- Closes the end of a greased pivot on a robot arm, over the shaft's lock nut.
- It sits in a 112 mm bore, 5 mm deep, in an aluminium housing. The bore's floor is a ledge 6 mm wide.
- The shaft's end lies 5.5 mm below the housing's face at the closest.
- It carries no load, but must stay put and grease-tight while the arm swings, in oily air.
- Old grease must have a way out when the pivot is refilled. The cap must come off from outside, without damage to the housing, to reach the nut.
- Two pivots a robot have it: 600 a year.

There is no room for screws: the ledge is 6 mm wide and the shaft ends half a millimetre behind it. So the cap is a plain disc held by its fit, 112.09 mm in diameter for a 112 mm bore. It is 5 mm thick, which brings it flush with the housing.

Aluminium 6061 expands with the aluminium housing, so the fit doesn't slacken as the arm warms. Both edges have a 0.5 mm chamfer, which starts the disc in its bore and lets it go in either way round.

One M6 thread through the centre does two jobs. Opened, it lets old grease out. A longer screw in it bears on the shaft's end and jacks the cap off, so nobody pries at the housing. In service a short set screw plugs it. Turning and one tapped hole complete the part.

The part in build123d (millimetres):

```python
"""Hub cap."""

from collections import namedtuple
from math import acos, atan2, cos, degrees, dist, radians, sin
from build123d import *

LEAD = 1  # lead-in chamfers
PRESS = 0.09  # goes onto pressed caps
PITCH = {3: 0.5, 4: 0.7, 5: 0.8, 6: 1, 8: 1.25, 10: 1.5, 12: 1.75, 16: 2, 20: 2.5}
CAP_D = 70
CAP_T = 5
HUB_CAP_D = 112


def polar(r, angle, x=0, y=0):
    return x + r * cos(radians(angle)), y + r * sin(radians(angle))


def belt(circles, inset=0.0):
    """The arcs (x, y, r, first angle, sweep) of a belt that runs anticlockwise round the circles."""
    ways = [degrees(atan2(b[1] - a[1], b[0] - a[0]) - acos(round((a[2] - b[2]) / dist(a[:2], b[:2]), 12))) for a, b in zip(circles, [*circles[1:], circles[0]])]
    return [(x, y, r - inset, come, (go - come) % 360 if r > inset else -((come - go) % 360)) for (x, y, r), come, go in zip(circles, [ways[-1], *ways], ways)]


def outline(circles, inset=0.0, plane=Plane.XY):
    """The face within such a belt."""
    if len(circles) == 1:
        return plane * Face(Wire.make_circle(circles[0][2] - inset, Plane((*circles[0][:2], 0))))
    arcs, edges = belt(circles, inset), []
    for (x, y, r, come, sweep), (u, v, s, go, _) in zip(arcs, [*arcs[1:], arcs[0]]):
        edges.append(Edge.make_three_point_arc(*[polar(r, come + sweep * k / 2, x, y) for k in range(3)]))
        if dist(polar(r, go, x, y), polar(s, go, u, v)) > 0.001:
            edges.append(Edge.make_line(polar(r, go, x, y), polar(s, go, u, v)))
    return plane * Face(Wire(edges))


Cut = namedtuple("Cut", "kind side level spots d depth cored turn", defaults=(0, 0))


def way(side):
    return Vector(*[(axis == side[1]) * (1 if side[0] == "+" else -1) for axis in "XYZ"])


def on(side, level, spots):
    """Places on a face, with z pointing out of it."""
    k = "XYZ".index(side[1])
    return [Plane((*spot[:k], level, *spot[k:]), x_dir=(0, 1, 0) if k == 0 else (1, 0, 0), z_dir=way(side)).location for spot in spots]


def mouths(cut):
    return [Rot(0, 0, cut.turn) * place for place in on(cut.side, cut.level, cut.spots)]


def tap_drill(cut):
    """Diameter and depth of a tapped hole's core."""
    return round(cut.d - PITCH[cut.d] + 0.01, 1), cut.depth + 3 * PITCH[cut.d]


def machine(cuts):
    """Cuts the features into the part that is being built."""
    tools = []
    for cut in cuts:
        r, deep = cut.d / 2, cut.depth
        if cut.kind == "slot":
            ends = [place.position for place in mouths(cut)]
            tools.append(Solid.extrude(outline([(end.X, end.Y, r) for end in ends], plane=Plane.XY.offset(cut.level)), -deep * way(cut.side)))
            continue
        if cut.kind == "face":
            flank = [(r, deep), (r, 0)]
        elif cut.kind in ("seat", "mouth"):
            flank = [(r + LEAD, 0), (r, -LEAD), (r, -deep)]
        elif cut.kind.endswith("tap"):
            core, drilled = tap_drill(cut)
            flank = [(r, 0), (r, -deep), (core / 2, -deep), (core / 2, -drilled)]
        else:
            flank = [(r, 0), (r, -deep)]
        inner = cut.cored if cut.kind == "groove" else 0
        tool = turned([(inner, flank[0][1]), *[(2 * x, z) for x, z in flank], (inner, flank[-1][1])])
        tools += [place * tool for place in mouths(cut)]
    add(tools, mode=Mode.SUBTRACT)


def turned(profile):
    """A body of revolution about Z from its (diameter, z) corners."""
    with BuildPart() as body:
        with BuildSketch(Plane.XZ):
            with BuildLine():
                Polyline([(d / 2, z) for d, z in profile], close=True)
            make_face()
        revolve(axis=Axis.Z)
    return body.part


CENTRE = [(0, 0)]
Round = namedtuple("Round", "outside inside thread groove", defaults=((), None, None))


def steps(z, *lands, lead=0.5):
    """Corners for lands (diameter, end) that start at z, with both ends chamfered: inward for a shaft, or outward, by a negative lead, for a bore."""
    points = []
    for d, end in lands:
        points, z = [*points, (d, z), (d, end)], end
    (d0, z0), (d1, z1) = points[0], points[-1]
    return [(d0 - 2 * lead, z0), (d0, z0 + abs(lead)), *points[1:-1], (d1, z1 - abs(lead)), (d1 - 2 * lead, z1)]


RELIEF = 3
PIVOT_CAP, HUB_CAP = (Round(steps(0, (d + PRESS, CAP_T))) for d in (CAP_D, HUB_CAP_D))
CAP_CUTS = [Cut("jig tap", "+Z", CAP_T, CENTRE, 6, CAP_T + 2)]  # plugged; vents old grease, and takes the screw that jacks the cap out
shape = HUB_CAP
cuts = CAP_CUTS

with BuildPart() as part:
    inside = shape.inside or [(0, shape.outside[0][1]), (0, shape.outside[-1][1])]
    add(turned([*shape.outside, *inside[::-1]]))
    if shape.thread:
        d, pitch, z = shape.thread
        add(turned([(d - 2 * pitch, z - RELIEF), (d + 1, z - RELIEF), (d + 1, z), (d - 2 * pitch, z)]), mode=Mode.SUBTRACT)
    if shape.groove:
        d, z, width = shape.groove
        add(turned([(d, z), (2 * d, z), (2 * d, z + width), (d, z + width)]), mode=Mode.SUBTRACT)
    if cuts:
        machine(cuts)

result = part.part
```
